The top of a UV lamp tower needs a lid. It lets warm air out and carries the emergency stop, which sits in a round well in the middle. Datum: the tower's axis and the lid's top.

- Below it, a drum 272 mm across and 1.5 mm thick will be welded on; its top edge lies 32.8 mm below the datum.
- Four brackets support the lid between radii of 62 and 84 mm, with M4 threads on a 71 mm radius at 7.5, 97.5, 187.5 and 277.5 degrees.
- The well's mouth is 84 mm across; its flange, 112 mm across, is welded on from beneath.
- The fan below has a bore of 76 mm, and the outlet must not throttle it.
- A fist may hit the stop with 150 N.
- People grip the rim to lift the hood off.
- UV from below, disinfectant from above.
- 230 V lamp leads run below; the hood is earthed through the lid's four screws and their brackets.
- 300 a year.

The lid is round, light and must be weldable, so it is spun from 1.52 mm aluminium 5052-H32. UV does not harm it, and powder coating stands the wiping. The four screw seats are masked before coating, because they earth the hood. At this number a mandrel costs far less than a press tool.

The top is flat out to about 97 mm, which covers the brackets, and has an 88 mm opening for the well. It then slopes down over the drum's edge to a rim 287 mm across and turns back inward. Hands meet a rounded bend there, and the cut edge below it is broken. The mandrel must be split to come out past that turn.

Air leaves through two rows of six curved slots, 10 and 8 mm wide, milled after spinning. In plan they open about 9,300 mm², twice the fan's 4,600.

Four 4.5 mm holes take the screws into the brackets. These stand just outside the well's flange, so a blow on the stop passes over a short lever.

The model, in CadQuery:

```python
"""Cap lid."""

import math
import cadquery as cq


def sin(degrees):
    return math.sin(math.radians(degrees))


def cos(degrees):
    return math.cos(math.radians(degrees))


def polar(r, degrees):
    return r * cos(degrees), r * sin(degrees)


THIN = 1.52
CLEAR = {3: 3.4, 4: 4.5, 5: 5.5, 6: 6.6, 8: 9}
LID_BEND = 4.5
LID_PROFILE = [(0, 0), (97, 0), (117, -15), (122, -21), (146, -38), (139, -47)]
LID_SLOTS, SLOT_ARC, SLOT_ANGLES = [(109, 10), (131, 8)], 38, [22.5 + 60 * k for k in range(6)]  # radius and width of each row
LID_OPENING = 88
STILT_ANGLES = [7.5 + 90 * k for k in range(4)]
LID_SCREW_R = 71
LID_SCREWS = [polar(LID_SCREW_R, a) for a in STILT_ANGLES]


def bent(path, t, r):
    """The section of a bent sheet: path is one face, and the metal lies to its left. The inside radius is r."""
    face = [cq.Vector(*p) for p in path]
    ways = [(b - a).normalized() for a, b in zip(face, face[1:])]
    lefts = [cq.Vector(-w.y, w.x) for w in ways]
    mitres = [lefts[0], *((a + b) * (1 / (1 + a.dot(b))) for a, b in zip(lefts, lefts[1:])), lefts[-1]]
    other = [p + m * t for p, m in zip(face, mitres)]
    section = cq.Sketch().polygon([*face, *other[::-1], face[0]])
    for k in range(1, len(path) - 1):
        inner, outer = (other[k], face[k]) if ways[k - 1].cross(ways[k]).z > 0 else (face[k], other[k])
        for corner, radius in ((inner, r), (outer, r + t)):
            section.reset().vertices(cq.selectors.NearestToPointSelector(corner.toTuple())).fillet(radius)
    return section.reset()


def lid_section():
    return bent(LID_PROFILE[::-1], THIN, LID_BEND)


def lid_slots():
    slots = cq.Workplane("XY")
    for r, width in LID_SLOTS:
        low, high = r - width / 2, r + width / 2
        for a in SLOT_ANGLES:
            start, end = a - SLOT_ARC / 2, a + SLOT_ARC / 2
            (x0, y0), (dx0, dy0) = polar(r, start), polar(width / 2, start - 90)
            (x1, y1), (dx1, dy1) = polar(r, end), polar(width / 2, end + 90)
            slots = (
                slots.moveTo(*polar(high, start))
                .threePointArc(polar(high, a), polar(high, end))
                .threePointArc((x1 + dx1, y1 + dy1), polar(low, end))
                .threePointArc(polar(low, a), polar(low, start))
                .threePointArc((x0 + dx0, y0 + dy0), polar(high, start))
                .close()
            )
    return slots


lid = (
    cq.Workplane("XZ")
    .placeSketch(lid_section())
    .revolve(360, (0, 0, 0), (0, 1, 0))
    .cut(lid_slots().extrude(-36))
    .cut(cq.Workplane("XY").pushPoints(LID_SCREWS).circle(CLEAR[4] / 2).extrude(-36))
    .cut(cq.Workplane("XY").circle(LID_OPENING / 2).extrude(-36))
)

result = lid
```
